Design the ring that surrounds a reversible thruster's 95 mm propeller, guides its flow and keeps fingers and cables from the blade tips. Take the blades' middle plane as datum: beyond 40 mm radius they stay within 5 mm of it. Four 4 mm spring wires, equally spaced 51 mm from the axis, come from the front parallel to it and end 9 mm ahead of the datum; their last 13 mm are straight, and they are the ring's only support. The nearest frame bar has its face 70 mm from the axis, and the foam float tied along that bar comes within 62.6 mm of it. The thruster gives 38 N, and the ring may take a 100 N knock from the side in pool water. Four thrusters on one vehicle a year need four rings.

Tip clearance comes first. A 101 mm throat leaves 3 mm round the blades, and it stays cylindrical from 7 mm ahead of the datum to 8 mm behind, so the tips never meet a taper. The front edge is rounded and the tail opens to 103 mm. At 113 mm outside, the ring clears the frame by 13.5 mm and the float by 6.1 mm.

The wires need more material round them than the wall gives. Four bosses, 9.5 mm across, hold them in 4.2 mm holes 14 mm deep, which leaves 0.1 mm all round for adhesive. The bosses stand into the throat, but end 7 mm ahead of the datum, clear of the blades.

Curved walls with bosses and so few pieces point to printing in PA12, which is tough enough for knocks. The ring is built with its axis upright, which keeps it round, and the powder under the front guard's bars carries them.

A bare ring keeps fingers and cables from the blades only at the side. The datum lies just 23 mm inside the front and 22 mm inside the tail, within a finger's reach, so both ends get guards with 7 mm square openings. ISO 13857 wants 15 mm between such an opening and the danger. A finger reaches further through a slot, so the gap may be only 6 mm round the motor's tail in front and round the propeller's nut, which stands 5.5 mm out of the ring's tail.

The front guard is printed with the ring. Its bars are 1.25 mm wide and 5 mm deep, and their face lies 22 mm ahead of the datum. Near the axis the blades reach up to 7 mm from the datum, which leaves the 15 mm. A 30 mm hole leaves 3 mm round the motor's tail. Four M3 screws, 16.5 mm from the axis and midway between the wires, hold the wires' mount and are driven through the ring. An opening lies in line with each and lets its 5.5 mm head pass; it runs into the hole, and measures 7 by 8 mm up to the motor's tail.

The rear guard must come off, as the propeller goes in there. It is a piece of its own, asked of the thruster's designer: a PA12 disc 116 mm across and 5 mm thick, with the same openings and a 16 mm hole, which leaves 2.75 mm round the 10.5 mm nut. Four M3 x 12 screws hold it, in 3.4 mm holes 54 mm from the axis, in line with the wires. The ring has a tapped boss for each, 8 mm across, which ends 10 mm behind the datum and leaves the propeller 2.5 mm as it goes in. Bosses and disc clear the frame by 12 mm and the float by 4.6 mm. The thruster must not run without this guard. Guards take some thrust, so the 38 N must be measured with both on.

CAD program (FreeCAD, mm):

```python
"""Duct with its front guard. z runs along the axis toward the front; the datum, the blades' middle plane, lies at z = -85."""

import math

import FreeCAD as App
import Part
from FreeCAD import Vector

DUCT_Z, DUCT_THROAT, DUCT_D, DUCT_LIP_D, DUCT_TAIL = (-107, -62), 101, 113, 110, (103, 107)
STRUT_TIP = (51, -60)
STRUT_ANGLES = range(45, 360, 90)
STRUT_HOLE = 4.2
STRUT_BOSS = 9.5
STRUT_END_Z = -76
GUARD_Z, GUARD_DEEP = -63, 5  # front face of the front guard, and depth of its bars
GUARD_PITCH, GUARD_BAR, GUARD_BARS = 8.25, 1.25, 12  # leaves openings 7 square
GUARD_REACH = 54  # the bars end inside the ring's wall
GUARD_HOLE, GUARD_RIM = 30, 34  # round the motor's tail
MOUNT_SCREW_AT = 16.5  # twice the pitch, so that an opening lies in line with each screw of the wires' mount
REAR_SCREW_AT, REAR_BOSS, REAR_TAP = 54, (8, 12), (2.5, 10)  # for the rear guard: bosses and their holes, wide and long, tapped M3


def half_section(points):
    """A turned outline on XZ, from (radius, z); a third number is the radius of the arc that ends there."""
    edges = []
    for a, b in zip(points, [*points[1:], points[0]]):
        start, end = Vector(a[0], 0, a[1]), Vector(b[0], 0, b[1])
        if len(b) > 2:
            chord = end - start
            sagitta = abs(b[2]) - math.sqrt(b[2] ** 2 - (chord.Length / 2) ** 2)
            # a positive radius bulges to the left of the way from a to b, a negative one to the right
            side = Vector(-chord.z, 0, chord.x) * (math.copysign(sagitta, b[2]) / chord.Length)
            edges.append(Part.Arc(start, (start + end) * 0.5 + side, end).toShape())
        else:
            edges.append(Part.LineSegment(start, end).toShape())
    return Part.Face(Part.Wire(edges))


def polar(radius, angle, z):
    """The point at this radius and angle round the axis."""
    return Vector(radius * math.cos(math.radians(angle)), radius * math.sin(math.radians(angle)), z)


def block(x, y, at):
    """A block as deep as the guard, centred on the point at."""
    return Part.makeBox(x, y, GUARD_DEEP, Vector(at.x - x / 2, at.y - y / 2, GUARD_Z - GUARD_DEEP))


(tail, lip), throat = DUCT_Z, DUCT_THROAT / 2
duct = half_section([(DUCT_TAIL[0] / 2, tail), (DUCT_TAIL[1] / 2, tail), (DUCT_D / 2, lip - 2, -300), (DUCT_LIP_D / 2 - 2, lip - 1.5, -1.9), (throat, lip - 16, -45), (throat, tail + 14)]).revolve(Vector(0, 0, 0), Vector(0, 0, 1), 360)

guard_base = Vector(0, 0, GUARD_Z - GUARD_DEEP)
guard = Part.makeCylinder(GUARD_RIM / 2, GUARD_DEEP, guard_base)
for angle in range(0, 360, 90):
    guard = guard.cut(block(GUARD_PITCH, GUARD_PITCH, polar(MOUNT_SCREW_AT, angle, 0)))  # lets the mount's screws pass the rim
bars = []
for k in range(GUARD_BARS):
    u = (k - (GUARD_BARS - 1) / 2) * GUARD_PITCH
    long = 2 * (GUARD_REACH ** 2 - u ** 2) ** 0.5
    bars.append(block(GUARD_BAR, long, Vector(u, 0, 0)))
    bars.append(block(long, GUARD_BAR, Vector(0, u, 0)))
guard = guard.multiFuse(bars).removeSplitter()
guard = guard.cut(Part.makeCylinder(GUARD_HOLE / 2, GUARD_DEEP, guard_base))
duct = duct.fuse(guard).removeSplitter()

strut_boss_long = lip - STRUT_END_Z + 2
duct = duct.multiFuse([Part.makeCylinder(STRUT_BOSS / 2, strut_boss_long, polar(STRUT_TIP[0], angle, lip - strut_boss_long)) for angle in STRUT_ANGLES]).removeSplitter()
for angle in STRUT_ANGLES:
    duct = duct.cut(Part.makeCylinder(STRUT_HOLE / 2, 2 * (lip - STRUT_END_Z), polar(STRUT_TIP[0], angle, STRUT_END_Z)))

duct = duct.multiFuse([Part.makeCylinder(REAR_BOSS[0] / 2, REAR_BOSS[1], polar(REAR_SCREW_AT, angle, tail)) for angle in STRUT_ANGLES]).removeSplitter()
for angle in STRUT_ANGLES:
    duct = duct.cut(Part.makeCylinder(REAR_TAP[0] / 2, REAR_TAP[1], polar(REAR_SCREW_AT, angle, tail)))

result = duct.removeSplitter()
Part.show(result)
```
